One of two vanes that steer a table tennis ball sideways as it leaves a launcher. Datum: the wheels' grip point, with distances ahead along the throw, height above the ball's line, and to the left as a player facing the launcher sees it.

The vane hangs from a yoke that yaws 15° each way about an upright axis 44 ahead. Two M3 screws, 46 and 53 ahead and 16 to the left, clamp it against spacers ending at height 25.5; a nut plate 6.6 wide and 3 thick lies beneath. The screws' line is turned out 5.5° toward the front about a point abreast of the yaw axis, 21.5 left; give all vane sizes before that turn.

A 40 mm, 2.7 g ball passes on the centre line at up to 28 m/s. While beside the vane it may be turned down by as much as 60°. At full yaw it strikes at 9.5° and must bounce off, not push the vane away. A hood's cheek stands 37 from the centre. 1,000 a year.

Mass decides the material. In 1.5 mm steel the vane weighs about 17 g, six times the ball. Taken as a free plate with a restitution of 0.8, it recoils at a quarter of the ball's closing speed. Aluminium of the same size weighs 6 g and would recoil at more than half, so the ball would leave too straight.

The inner face stands 21.5 mm from the centre at the yaw axis, 1.5 mm clear of a ball going straight through. The rear edge is 45 mm ahead, just past that axis, where yawing hardly moves it into the ball's way. The rounded lower tip goes down to about −35, because a ball turned steeply down is still beside the vane there.

The blank is laser cut and folded once. The fold makes a tab toward the centre with two 3.1 mm holes, drilled after bending so that they sit true to the face. Corners have 3 mm radius, and the holes are masked for powder coating.

CAD program (build123d, mm):

```python
"""Left vane. X runs ahead from the wheels' grip point and Y up from the ball's line; the outer face lies on z = 0, 23 from the centre, which is toward -Z."""

from math import hypot
from build123d import *

THIN = 1.5
YOKE_Z = 31.5
HANGERS, HANGER_Y, HANGER_L = (46, 53), 16, 6
VANE_GAP = 43
VANE_TAB = (42.5, 56.5)
VANE_LINE = (45, 12), (45, -17), (66, -37), (79, 3), (58, 18)  # the rear edge stands just ahead of the yaw axis, where the ball passes it at full yaw


def fold(on, start, end, angle, thickness, radius=None):
    """The bend on the edge from start to end of a sheet that lies on the plane `on`, to the right of that edge; and the plane of the flange beyond."""
    a, b = on.from_local_coords(start), on.from_local_coords(end)
    edge, radius = Plane(a, x_dir=b - a, z_dir=on.z_dir), radius or thickness
    height = thickness + radius if angle > 0 else -radius
    axis = Axis(edge.from_local_coords((0, 0, height)), edge.x_dir * (1 if angle > 0 else -1))
    section = Face(Wire.make_polygon([a, b, b + on.z_dir * thickness, a + on.z_dir * thickness]))
    swing = Location((0, 0, height)) * Location((0, 0, 0), (angle, 0, 0)) * Location((0, 0, -height))
    return Solid.revolve(section, abs(angle), axis), Plane(edge.location * swing)


def outline(points, radius=0.0, corners=None):
    """A polygon; the corners listed, or all, are rounded."""
    area = sum(p[0] * q[1] - q[0] * p[1] for p, q in zip(points, [*points[1:], points[0]]))
    with BuildSketch() as sketch:
        Polygon(*(points if area > 0 else points[::-1]), align=None)
        if radius:
            chosen = points if corners is None else [points[k] for k in corners]
            fillet([v for v in sketch.vertices() if any(hypot(v.X - x, v.Y - y) < 1e-4 for x, y in chosen)], radius)
    return sketch.sketch


def make_right_vane():
    shoulder, (back, front) = YOKE_Z - HANGER_L - 2 * THIN, VANE_TAB
    reach = VANE_GAP / 2 - THIN - HANGER_Y
    with BuildPart() as vane:
        with BuildSketch():
            add(outline([(back, shoulder), *VANE_LINE, (front, shoulder)], 3, range(1, 6)))
        extrude(amount=THIN)
        bend, tab = fold(Plane.XY, (back, shoulder), (front, shoulder), 90, THIN)
        add(bend)
        with BuildSketch(tab):
            add(outline([(0, 0), (front - back, 0), (front - back, reach + 3.2), (0, reach + 3.2)], 3, (2, 3)))
            with Locations(*[(ahead - back, reach) for ahead in HANGERS]):
                Circle(3.1 / 2, mode=Mode.SUBTRACT)
        extrude(amount=THIN)
    return vane.part


result = mirror(make_right_vane(), Plane.XY)
```
